At the rear edge of a delivery cart's shelves stands an upright on which a camera or lamp of up to 0.5 kg can later be clamped. It rests on the electrics box's rear wall, which is the datum for height and lies 303 mm above the floor. A cradle of 6 mm radius holds it from behind, with an M4 screw 23.5 mm up that enters it by 6 mm. From 229 to 238 mm up it passes a 14 mm wide notch in a plywood shelf, where a 2.5 mm wood screw with a 5 mm head fixes it from behind at 233.5 mm. The next shelf begins at 458 mm. Equipment must sit at least 297 mm up, and a passing hand may knock the top with 10 N. Ten a year, indoors, wiped daily.

The cradle calls for a 12 mm round, and bright 6061 bar comes in that size, needs no turning and anodises well. It is sawn to 382 mm. The saw leaves a sharp edge at the top end, where a passing hand may knock it, so a 1 mm chamfer goes round that edge before the rod is anodised. That leaves 143 mm of clear rod at full width above the shelf for clamps, and 76 mm under the next one.

A 10 N knock at the top acts 148 mm above the shelf screw and gives 1.5 N m. Even with the screw hole taken out of the section the stress is about 15 MPa, so solid bar has plenty in hand. Tube would save weight, but leaves little thread for the M4 screw.

That thread is tapped 7.7 mm deep in a 9 mm hole, so the screw cannot bottom and 3 mm of metal remains in front. The shelf screw passes right through a 2.7 mm hole, countersunk at the back. Both holes are drilled from the same side in one jig, so they line up, and the rod can be fitted and removed from behind, together with its cradle.

The model, in FreeCAD:

```python
"""Mast."""

import FreeCAD as App
import Part
from FreeCAD import Vector

ply = 9
body_z = 224
box_h = 88
shelf_pitch = 229
lid_top = body_z + box_h
lid_z = lid_top - ply
shelf_tops = [lid_top + shelf_pitch, lid_top + 2 * shelf_pitch]
wood_hole = 2.7
wood_sink = 5
mast_d, mast_top = 12, 685
mast_l = mast_top - lid_z  # it stands on the box's rear wall
mast_chamfer = 1  # round the top end, where a hand may knock it
block_h = 19
block_z = 317
over = 1  # cutters start this far outside the mast


def drill(part, at, along, d, deep):
    """Takes a hole out of the part being built."""
    return part.cut(Part.makeCylinder(d / 2, deep + over, at - along * over, along))


mast_screw_z, shelf_screw_z = block_z + block_h / 2 - lid_z, shelf_tops[0] - ply / 2 - lid_z
mast_side_thread = (7.7, 9)  # tapped and drilled depth

part = Part.makeCylinder(mast_d / 2, mast_l)
top_edges = [e for e in part.Edges if e.CenterOfMass.z > mast_l - 0.01]
part = part.makeChamfer(mast_chamfer, top_edges)

inward = Vector(0, -1, 0)
part = drill(part, Vector(0, mast_d / 2, mast_screw_z), inward, 4, mast_side_thread[0])
part = drill(part, Vector(0, mast_d / 2, mast_screw_z), inward, 3.3, mast_side_thread[1])

# countersunk screw hole, right through; at 90 degrees the sink is as deep as its radius
part = drill(part, Vector(0, mast_d / 2, shelf_screw_z), inward, wood_hole, mast_d + over)
sink_r = wood_sink / 2 + over
part = part.cut(Part.makeCone(sink_r, 0, sink_r, Vector(0, mast_d / 2 + over, shelf_screw_z), inward))

result = part
Part.show(result)
```
